We need a small locating piece that stops a pair of quadcopter arms from swinging in a crash. It stands upright between two 2 mm laminate plates. Take the upper face of the lower plate as zero.

- Below zero: a hole reamed 4 H7 through the lower plate. The piece must stay in it for good.
- From 0 to 6 mm: two arms, cut from sheet of 6 ±0.15 mm, meet round it. Each has a half-round notch 5 mm across.
- Above the arms: a 4.1 mm hole through the upper plate, which must lift and close freely and must clamp the arms, not this piece.

The side load is 380 N from one arm. Nothing may stand proud of either plate. The frame flies in rain and wet grass. Each frame takes two, so 2,000 a year, put in by hand with a small press.

The piece is round with two shoulders, so it is turned from bar. Stainless 303 cuts freely and needs no coating against wet grass.

The body is 4.95 mm across, 0.05 mm less than the notches. It is 5.7 mm long. The thinnest arm is 5.85 mm, so the upper plate always lands on the arms first.

Both spigots are 4.03 mm: a press fit in the reamed hole, and 0.07 mm free in the 4.1 mm one. As the ends are alike, the key can go in either way up. Each spigot is 1.9 mm long and ends inside its 2 mm plate. A 0.3 mm chamfer leads it in.

The upper shoulder is wider than the 4.1 mm hole, so the key cannot leave once the plates are closed. Shared by two spigots, the load gives 190 / 12.8 = 15 MPa in shear, which is low.

The part in FreeCAD (millimetres):

```python
"""Root key. Pressed into the bottom plate, either way up. Its upper shoulder keeps it captive and stays clear of the clamp plate, which closes on the arms alone. z = 0 is the middle of the body, 2.85 mm above the upper face of the bottom plate."""

import FreeCAD as App
import Part
from FreeCAD import Vector

PLATE_T = 2
ARM_T = 6
LEAD_IN = 0.3  # chamfer on the ends of the spigots
KEY_NOTCH, KEY_PLAY = 5, 0.05
KEY_HOLE, KEY_PRESS = 4, 0.03  # in the bottom plate, reamed H7
KEY_BODY = ARM_T - 0.3  # shorter than the thinnest sheet that the arms are cut from
KEY_D, KEY_SPIGOT_D, KEY_SPIGOT = KEY_NOTCH - KEY_PLAY, KEY_HOLE + KEY_PRESS, PLATE_T - 0.1

spigots = Part.makeCylinder(KEY_SPIGOT_D / 2, KEY_BODY + 2 * KEY_SPIGOT, Vector(0, 0, -KEY_BODY / 2 - KEY_SPIGOT))
spigots = spigots.makeChamfer(LEAD_IN, [e for e in spigots.Edges if isinstance(e.Curve, Part.Circle)])
body = Part.makeCylinder(KEY_D / 2, KEY_BODY, Vector(0, 0, -KEY_BODY / 2))

result = spigots.fuse(body).removeSplitter()
Part.show(result)
```
